A toothed rack drives a robot's carriage. In the middle section of the track it needs a support that brings it level with the rail seats, 25 mm above the steel deck plate on which the support stands.

Take x from the rack's pitch line toward its back, and y from mid-section, where two racks meet. Each rack is 1,256.6 long in pitch, and its back is at x = 45.6. Its M12 screws lie at x = 25, at its middle and every 195 mm up to 585 either way, and reach 18 below the seat; its 10 mm dowels at x = 25, 490 either side of its middle, reaching 15.4 below the seat. The pinion's teeth reach x = 4 and dip 1.7 below the seat.

Peak drive force is 8.2 kN along the rack and 3 kN away from the teeth. Sections repeat every 1,785 mm; leave 8 mm to the next support. Oil and chips are about. One per track, 200 a year.

Height and hole line are given; what is left is a bar that stays out of the pinion's way.

I use S235 flat bar, 40 x 25.4, sawn to 1,777 mm and welded to the deck. Centred on the screw line it runs from x = 5 to x = 45. That supports the rack almost to its back, but a plain front edge would leave only 1 mm to the pinion's teeth, which dip below the seat. A rolled bar may be 0.4 mm over on each side and welding can place it 1 mm off, so the teeth could strike that edge by 0.4 mm. The bar therefore has a step along its whole front top edge, 3 mm deep and milled back to x = 7 in the setting that drills the holes; that leaves 3 mm beside the teeth and 1.3 mm under them.

The top is ground to 25 mm together with the rail seats after welding, so rack and rails share one level. Holes follow, measured from the rail's shoulder. Ten M12 threads fall within this section, at y = ±43.3, ±238.3, ±433.3, ±628.3 and ±823.3, with two reamed dowel holes at ±138.3. The threads are 22 deep in the 25 mm bar; their tap drill runs through it and up to 3.6 mm into the deck.

If one dowel took the whole drive force, it would press on the bar with 8,200 / (10 x 15.4) = 53 MPa, so mild steel is enough.

The model, in build123d:

```python
"""Rack bar.

x = 0 is the screw line, 25 behind the rack's pitch line; y = 0 is mid-section, and z = 0 is the ground top.
"""

import math
from collections import namedtuple
from dataclasses import dataclass, replace
from functools import cache
from build123d import *

CUT = Mode.SUBTRACT
X, Y, Z = Vector(1, 0, 0), Vector(0, 1, 0), Vector(0, 0, 1)
WAY = {"X": X, "Y": Y, "Z": Z}
Hole = namedtuple("Hole", "at way d depth kind")  # kind: drill, tap, flat (flat floor), seat (H7), ream (H7, for a pin), sink
Slot = namedtuple("Slot", "place width depth")  # blind, for a dowel; the place lies on the face, and its x runs along the slot


def spot(axis, level, at=(0, 0)):
    """The point at that level of an axis; at holds the two other coordinates in the order x, y, z."""
    k = "XYZ".index(axis)
    return Vector(*at[:k], level, *at[k:2])


def grid(us, vs):
    return [(u, v) for u in us for v in vs]


def seat(origin, z=Z, x=None):
    """A place whose z and x point those ways."""
    return Plane(origin, x_dir=x or (Y if abs(Vector(z).X) > 0.9 else X), z_dir=z).location


def point(place, *at):
    return (place * Pos(*at)).position


def heading(place, way):
    return point(place, way) - place.position


def carried(place, table):
    return [hole._replace(at=point(place, hole.at), way=heading(place, hole.way)) for hole in table]


@dataclass(frozen=True)
class Screws:
    """Like screws: where their heads bear, the way they point, and the thickness that they clamp."""

    size: int
    length: int
    grip: float
    spots: tuple
    way: Vector
    head: str

    def on(self, place):
        return replace(self, spots=tuple(point(place, at) for at in self.spots), way=heading(place, self.way))

    def within(self, place):
        return self.on(place.inverse())

    def clear(self, sunk=0):
        table = [Hole(at - self.way * sunk, self.way, COUNTERBORE[self.size], sunk, "flat") for at in self.spots if sunk]
        table += [Hole(at, self.way, CLEARANCE[self.size], self.grip + 0.5, "drill") for at in self.spots]
        return table + [Hole(at, self.way, 2.25 * self.size, 0, "sink") for at in self.spots if self.head == "ISO10642"]

    def tapped(self, through=0):
        depth = math.ceil(max(through, self.length - self.grip) + 2 * PITCH[self.size])
        return [Hole(at + self.way * self.grip, self.way, self.size, depth, "tap") for at in self.spots]

    def passed(self, sheet):
        return [Hole(at + self.way * self.grip, self.way, CLEARANCE[self.size], sheet + 0.5, "drill") for at in self.spots]

    def reamed(self):
        """For dowels: their holes in the piece that they are driven into."""
        return [Hole(at + self.way * self.grip, self.way, self.size, self.length - self.grip + 1, "ream") for at in self.spots]

    def mating(self, through=False):
        """For dowels: their holes in the piece that they locate, blind from the joint or through from outside."""
        return [Hole(*((at, self.way) if through else (at + self.way * self.grip, -self.way)), self.size, self.grip + 1, "ream") for at in self.spots]

    def slotted(self, pilot=None):
        """For dowels: the first one's slot in the piece that they locate. It points at the pilot, or else at the second, so that their distance may scatter."""
        mouth = self.spots[0] + self.way * self.grip
        along = self.spots[1] - self.spots[0] if pilot is None else Vector(pilot) - mouth
        return Slot(seat(mouth, self.way, along), self.size + SLIDE, self.grip + 1)


def screws(size, length, grip, face, level, spots, head="ISO4762"):
    """Screws that go into the face at that level, through a part grip thick."""
    way = WAY[face[1]] * (-1 if face[0] == "+" else 1)
    return Screws(size, length, grip, tuple(spot(face[1], level, at) - way * grip for at in spots), way, head)


def dowels(size, length, proud, face, level, spots):
    """Pins, ISO 2338 m6, that stand so far proud of the face at that level."""
    return screws(size, length, proud, face, level, spots, "ISO2338")


PITCH = {3: 0.5, 4: 0.7, 5: 0.8, 6: 1, 8: 1.25, 10: 1.5, 12: 1.75, 16: 2, 20: 2.5, 24: 3}
TAP_DRILL = {3: 2.5, 4: 3.3, 5: 4.2, 6: 5, 8: 6.8, 10: 8.5, 12: 10.2, 16: 14, 20: 17.5, 24: 21}
CLEARANCE = {3: 3.4, 4: 4.5, 5: 5.5, 6: 6.6, 8: 9, 10: 11, 12: 13.5, 16: 17.5, 20: 22}
COUNTERBORE = {5: 10, 6: 11, 8: 15, 10: 18, 12: 20, 16: 26, 20: 40}
DRILL_POINT = 0.3  # height of a 118 degree point, in diameters
LEAD_IN = 0.5
SLIDE = 0.02
REAMING = 0.2
SECTION = 1785
BED_FAR = 1155
SECTIONS = [BED_FAR - SECTION * (k + 0.5) for k in range(3)]  # middles of the three sections that make up the track's bed
BED_MID = SECTIONS[1]
JOINT_GAP = 4  # half of the gap between this bar and the next
BEAM_LENGTH = SECTION - 2 * JOINT_GAP
RACK_MODULE = 4
RACK_TEETH = 100
RACK = (49.6, 39.6)
RACK_BAR = (40, 25)
RACK_BAR_STEP = (2, 3)  # width and depth, along the front top edge: the pinion's teeth dip below the seat there
RACK_LENGTH = RACK_TEETH * math.pi * RACK_MODULE
RACK_Y = [BED_MID + RACK_LENGTH * k for k in (0.5, 1.5, -0.5, -1.5)]  # the middle two bridge the bed's joints
RACK_SCREW_X = 25
RACK_SCREWS = screws(12, 45, 27, "+Z", 0, [(RACK_SCREW_X, 195 * (k - 3)) for k in range(7)])
RACK_DOWELS = dowels(10, 55, RACK[1], "+Z", 0, grid((RACK_SCREW_X,), (-490, 490)))


def across(axis, level):
    return {"X": Plane.YZ.offset(level), "Y": Plane.XZ.offset(-level), "Z": Plane.XY.offset(level)}[axis]


def sketch(plane, outline):
    """A polygon on a plane; a third number rounds that corner."""
    with BuildSketch(plane, mode=Mode.PRIVATE) as drawn:
        Polygon(*[corner[:2] for corner in outline], align=None)
        for u, v, radius in (corner for corner in outline if len(corner) == 3 and corner[2] > 0):
            fillet(drawn.vertices().sort_by_distance((u, v, 0))[0], radius)
    return drawn.sketch


def oblong(width, height, radius=0, centre=(0, 0)):
    return [(centre[0] + u * width / 2, centre[1] + v * height / 2, radius) for u, v in ((-1, -1), (1, -1), (1, 1), (-1, 1))]


def pad(axis, outline, start, end, mode=Mode.ADD, place=Pos()):
    return extrude(place * sketch(across(axis, start), outline), end - start, dir=heading(place, WAY[axis]), mode=mode)


@cache
def cutter(d, depth, kind):
    """What a hole takes away, along +z from its mouth."""
    r = d / 2
    if kind == "tap":
        core, deep = TAP_DRILL[d] / 2, depth + 2 * PITCH[d]
        wall = [(r, 0), (r, depth), (core, depth), (core, deep), (0, deep + 2 * core * DRILL_POINT)]
    elif kind == "ream":
        core, deep = r - REAMING / 2, depth + 0.5
        wall = [(r + LEAD_IN, 0), (r, LEAD_IN), (r, depth), (core, depth), (core, deep), (0, deep + 2 * core * DRILL_POINT)]
    else:
        wall = {"drill": [(r, 0), (r, depth), (0, depth + d * DRILL_POINT)], "flat": [(r, 0), (r, depth), (0, depth)],
                "seat": [(r + LEAD_IN, 0), (r, LEAD_IN), (r, depth), (0, depth)], "sink": [(r, 0), (0, r)]}[kind]
    return Solid.revolve(Face(Wire.make_polygon([(u, 0, v) for u, v in [(0, 0), *wall]])), 360, Axis.Z)


def drill(table, plain=False):
    """Cuts a table of holes; plain ones, for bought units, have no point."""
    for kind in ("flat", "seat", "ream", "drill", "tap", "sink"):
        tools = [cutter(hole.d, hole.depth, "flat" if plain else kind).moved(Plane(hole.at, z_dir=hole.way).location) for hole in table if hole.kind == kind]
        if tools:
            add(tools, mode=CUT)


def repeated(table, shifts):
    return [hole for shift in shifts for hole in carried(Pos(*shift), table)]


def rack_bar_holes(section):
    table = repeated(RACK_SCREWS.tapped() + RACK_DOWELS.reamed(), [(-RACK_SCREW_X, y - SECTIONS[section], 0) for y in RACK_Y])
    return [hole for hole in table if abs(hole.at.Y) < SECTION / 2]


section = 1

with BuildPart() as bar:
    pad("Z", oblong(RACK_BAR[0], BEAM_LENGTH), -RACK_BAR[1], 0)
    pad("Z", oblong(2 * RACK_BAR_STEP[0], SECTION, 0, (-RACK_BAR[0] / 2, 0)), -RACK_BAR_STEP[1], 0, CUT)
    drill(rack_bar_holes(section))

result = bar.part
```
